- Lower front end cap and control panel of a bench vacuum pump; lets cooling air in. Yearly need: 2,000.
- Datum: shaft axis (x right, z up) and the housing's front face (depth outward).
- Housing outline: z −82 to 40, 118.5 mm wide at z 0, side radius 400 mm. Five side ribs 7.2 mm high at 14.25 mm pitch, the middle one at z 0. The grooves between them start at z −40; their floors are 109 mm apart at z 0, on a hollow radius of 320 mm.
- Four 3.9×38 tapping screws at (±50.5, ±36), 10 mm into the housing.
- Fan: 96 mm across, 2,700 rpm, front at depth 25; its centre screw reaches 28.2.
- Upper end cap: starts at z 40.6 and covers the top of the fan, which stands 8 mm above this cap. The two caps are open toward each other.
- Mains rocker switch: centre (0, −66.75), cut-out 22×19 mm, catches for a 2 mm panel, terminals 21 mm behind it.
- Speed potentiometer: centre (42.5, −45.5), M7 bush, locating lug 4.5 mm above centre, body 11.4 mm across.
- No finger may reach the fan. Drips must miss the mains terminals and drain away.

Air has to enter here while fingers stay out. Twelve slots of 42 × 4.4 mm give about 2,200 mm² of opening, and at 4.4 mm they are too narrow for a finger. The bars between them continue the housing's ribs. They are hollow, which keeps the wall near 2 mm where a solid 7.2 mm bar would sink.

Moulded PC-ABS V0 is my choice because the part holds a mains switch and has too many details to machine. The wall of 2 mm is also what the switch's catches need.

Behind the switch, two walls and a pitched roof surround the terminals. They shed drips and keep the leads away from the fan, about 5 mm above. Two notches in the bottom edge drain the cap.

The screw seats are 28 mm out, so 38 mm screws reach 10 mm into the housing. Ribs tie their long bosses to the sides. The potentiometer's raised boss has a notch that stops it turning.

The part in CadQuery (millimetres):

```python
"""Front grille. Here z = 0 is the bench, 90 mm below the shaft axis; y = 0 is the housing's front face, and depth runs toward -y."""

import math
import cadquery as cq

half_w = 59.25
side_r = 400
floor_z = 8
axis_z = 90
seam_z = 130
top_z = 190
apron_z = 50
waist_x, waist_r = 54.5, 320  # the floors of the side grooves lie on a hollow arc
rib_h, rib_pitch = 7.2, 14.25
rib_zs = [axis_z + k * rib_pitch for k in range(-2, 3)]
grille_screws = [(x, axis_z + z) for x in (-50.5, 50.5) for z in (-36, 36)]
cap_depth = 41
plan_r = 265
lean_r = 1500
cap_wall = 2
cap_draft = 1
louvre_depth, slot_h, slot_w, web_w, bar_draft = 6, 4.4, 42, 3.5, 0.6
grille_seat_y = -28
panel_y = -32
panel_w = 47
panel_z = 11.5
rocker_panel_h = 23.5
rocker_cut = (22, 19)
knob_x, knob_z, knob_seat_y, lug_r = 42.5, 44.5, -38.5, 4
drain_xs, drain_w, drain_l = (-35, 35), 6, 2


def tan(degrees):
    return math.tan(math.radians(degrees))


def across(y, x=0, z=0):
    """The plane across the pump at y, looking to the front, with x and z as its axes."""
    return cq.Workplane("XZ", origin=(x, y, z))


def stud(x, y, z, r0, r1, length, x_dir=(1, 0, 0)):
    """A cone that runs to the front from y, with radius r0 there and r1 at its end."""
    place = cq.Location(cq.Plane((x, y, z), x_dir, (0, -1, 0)))
    return cq.Workplane(obj=cq.Solid.makeCone(r0, r1, length).moved(place))


def cone(x, z, r, slope):
    """A cone along the pump that has radius r at y = 0 and narrows to the front."""
    return stud(x, 0, z, r, r - 60 * tan(slope), 60, x_dir=(0, 0, 1))


def block(x, z, w, h, depth, draft):
    """A bar from y = 0 that narrows to the front."""
    d = 2 * depth * tan(draft)
    return across(0, x, z).rect(w, h).workplane(offset=depth).rect(w - d, h - d).loft()


def band(z0, z1, draft=bar_draft):
    """A level slice of a cap that narrows to the front."""
    return block(0, (z0 + z1) / 2, 160, z1 - z0, 48, draft)


def hull(inset, setback=0):
    """A cap's bowed sides and domed face."""
    r = lean_r - inset - setback
    z0, z1 = -5, top_z + 5
    y0, y1 = (plan_r - lean_r + math.sqrt(r**2 - (z - axis_z) ** 2) for z in (z0, z1))
    part = (
        cq.Workplane("YZ")
        .moveTo(0, z0)
        .lineTo(y0, z0)
        .threePointArc((plan_r - lean_r + r, axis_z), (y1, z1))
        .lineTo(0, z1)
        .close()
        .revolve(360, (0, 0, 0), (0, 1, 0))
        .translate((0, plan_r - cap_depth, 0))
    )
    for side in (-1, 1):
        part = part.intersect(cone(side * (half_w - side_r), axis_z, side_r - inset, cap_draft))
    return part


def louvred_form(inset):
    """A grille's solid form, or with an inset the room inside it: the louvre bars are hollow."""
    waist = hull(inset, louvre_depth)
    for side in (-1, 1):
        waist = waist.cut(cone(side * (waist_x + waist_r), axis_z, waist_r + inset, -cap_draft))
    waist = waist.intersect(band(apron_z - 10, seam_z))

    form = band(floor_z + inset, apron_z - inset)
    for z in rib_zs:
        form = form.union(band(z - rib_h / 2 + inset, z + rib_h / 2 - inset))
    form = form.intersect(hull(inset)).union(waist)
    form = form.union(stud(knob_x, -26, knob_z, 8 - inset, 7.8 - inset, -26 - knob_seat_y - inset))
    for x, z in grille_screws:
        form = form.cut(stud(x, grille_seat_y + 1.5 * inset, z, 4.1 + inset, 4.3 + inset, 15))
    return form


def grille_form(inset, panel_h):
    """The same with the recess for the switch."""
    recess = (
        across(panel_y + inset, z=panel_z + panel_h / 2)
        .rect(panel_w + 2 * inset, panel_h + 2 * inset)
        .workplane(offset=10 + inset)
        .rect(panel_w + 7 + 2 * inset, panel_h + 2 + 2 * inset)
        .loft()
    )
    return louvred_form(inset).cut(recess)


def gabled_block(inset, taper, panel_h):
    """A block with a pitched roof round the mains terminals."""
    x, ridge = panel_w / 2 + 1.2 - inset, panel_z + panel_h + 1.5 - inset
    pitch = 2 / x
    depth = -panel_y - 1
    part = cq.Workplane("XZ")
    for offset, grow in ((0, 0), (depth, -depth * tan(taper))):
        w = x + grow
        top = ridge + grow * math.hypot(1, pitch)
        eaves = top - pitch * w
        part = (
            part.workplane(offset=offset)
            .polyline([(-w, floor_z - grow), (w, floor_z - grow), (w, eaves), (0, top), (-w, eaves)])
            .close()
        )
    return part.loft()


def terminal_guard(panel_h):
    """Two walls and a pitched roof round the mains terminals: they keep drips out, and the leads from the fan."""
    return gabled_block(0, -0.5, panel_h).cut(gabled_block(1.4, 0.5, panel_h))


panel_h = rocker_panel_h
cut = rocker_cut
bush_d = 7

bosses = cq.Workplane()
for x, z in grille_screws:
    bosses = bosses.union(stud(x, 0, z, 3.7, 4, -grille_seat_y - 1))
    # ribs tie the bosses to the sides
    bosses = bosses.union(block(x + math.copysign(3, x), z, 4, 5.6, -grille_seat_y - 1, -bar_draft))

room = grille_form(cap_wall, panel_h).cut(bosses).cut(terminal_guard(panel_h))

grille = grille_form(0, panel_h).cut(room)
for x, z in grille_screws:
    grille = grille.cut(stud(x, 0, z, 2.45, 2.15, -grille_seat_y))

slots = across(-28.5, z=axis_z).rarray(web_w + slot_w, rib_pitch, 2, 6).rect(slot_w, slot_h).extrude(8)
opening = across(-28.5, z=panel_z + panel_h / 2).rect(*cut).extrude(8)
grille = grille.cut(slots).cut(opening)

bush = (
    across(knob_seat_y, knob_x, knob_z)
    .circle(bush_d / 2 + 0.1)
    .extrude(-cap_wall)
    .moveTo(0, lug_r)  # notch for the lug of the potentiometer
    .rect(2.3, 3)
    .extrude(-cap_wall)
)
grille = grille.cut(bush)

for x in drain_xs:
    grille = grille.cut(cq.Workplane(origin=(x, 0, floor_z)).box(drain_w, 2 * drain_l, 3 * cap_wall))

result = grille
```
